One turn of this part closes a breaker's contacts by swinging a lever. Datum: the shaft's axis, seen from the front; the shaft turns clockwise. It is 20 mm thick, with a 6 mm key that stands 1.5 mm proud and points away from the roller at the start. The lever's pivot lies 43 mm left of the axis and 51 mm above it. Its 24 mm roller sits 51.5 mm from the pivot, between cheeks 10 mm apart. The roller's centre is 36.1 mm from the axis with the contacts open, and 49.9 mm closed. The shaft waits at 192°. From there the lever must rise, go 0.5 mm past closed at the roller while a prop drops in behind it, be set down gently, and be free to fall back before 360°. The load rises to 4.6 kN near the end. It is greased and enclosed; 1,000 a year.

The roller's path fixes the two main radii. A base of 24 mm leaves the resting roller 0.1 mm clear, and a crest of 38.4 mm carries it 0.5 mm past closed.

Between them a straight flank and a 9 mm nose lift fast while the load is light. Arcs of 35.5 and 29 mm then climb slowly against the contact springs. The crest lasts until 310°. Two run-out arcs lower the roller onto its prop by 340°, and a straight step drops to the base, so the lever can fall back.

The plate is 8 mm thick, 1 mm clear of each cheek. 4.6 kN on that width presses cam and roller together at about 1.5 GPa, so I use 16MnCr5, case-hardened. The blank is cut with stock, the keyway broached and the track milled before hardening. The bore is ground afterwards.

The part in build123d (millimetres):

```python
"""Cam. A steep flank takes up the contact gap, and shallow arcs compress the contact springs. The crest holds the lever past closed while the prop
drops in behind it, and the run-out sets it down on the prop before the cam drops away."""

from math import acos, asin, atan2, cos, degrees, dist, radians, sin
from build123d import *

def polar(radius, angle, about=(0, 0)):
    return (about[0] + radius * cos(radians(angle)), about[1] + radius * sin(radians(angle)))


def heading(start, end):
    return degrees(atan2(end[1] - start[1], end[0] - start[0]))


def seen_from(origin, point):
    return (point[0] - origin[0], point[1] - origin[1])


CAM_SEAT = 20
KEY_SIZE = (6, 4, 70)
KEY_DEPTH = 2.5
KEYWAY_TO = CAM_SEAT / 2 - KEY_DEPTH + KEY_SIZE[1] + 0.2
ROOT_RADIUS = 0.6
CAM_BASE, CAM_TOP, CAM_THICK = 24, 38.4, 8
CAM_DWELL_TO = 310
CAM_DROP_AT = 340
CAM_ARCS = [(9, 236), (35.5, 292), (29, 305), (CAM_TOP, CAM_DWELL_TO), (26, 317), (38, CAM_DROP_AT)]  # radius and end of each: nose, wipe, overtravel, dwell, and two of run-out


def keyed_bore(play=0):
    with BuildSketch() as bore:
        Circle(CAM_SEAT / 2)
        RectangleRounded(KEYWAY_TO, KEY_SIZE[0] + play, ROOT_RADIUS, align=(Align.MIN, Align.CENTER))
    return bore.sketch


def cam_arcs():
    """Centre, radius and end of each arc of the track. Each is tangent to the next, and the dwell is centred on the shaft."""
    centres = [(0, 0)]
    for (radius, end), (following, _) in zip(CAM_ARCS, CAM_ARCS[1:]):
        centres.append(polar(radius - following, 180 + end, centres[-1]))
    shaft = centres[CAM_ARCS.index((CAM_TOP, CAM_DWELL_TO))]
    return [(seen_from(shaft, centre), *arc) for centre, arc in zip(centres, CAM_ARCS)]


nose_centre, nose, _ = cam_arcs()[0]
flank = heading((0, 0), nose_centre) - degrees(acos((CAM_BASE - nose) / dist((0, 0), nose_centre)))
ends = [polar(radius, 180 + end, centre) for centre, radius, end in cam_arcs()]
tip = ends[-1]
root = polar(CAM_BASE, 180 - degrees(asin(tip[1] / CAM_BASE)))
with BuildPart() as cam:
    with BuildSketch() as shape:
        with BuildLine():
            base = ThreePointArc(root, (0, -CAM_BASE), polar(CAM_BASE, flank))
            track = Line(base @ 1, polar(nose, flank, nose_centre))
            for end in ends:
                track = TangentArc(track @ 1, end, tangent=track % 1)
            Line(tip, root)
        make_face()
        fillet(shape.vertices().sort_by_distance((*tip, 0))[0], 1.5)
        fillet(shape.vertices().sort_by_distance((*root, 0))[0], 5.5)
        add(keyed_bore(), mode=Mode.SUBTRACT)
    extrude(amount=CAM_THICK)

result = cam.part
```
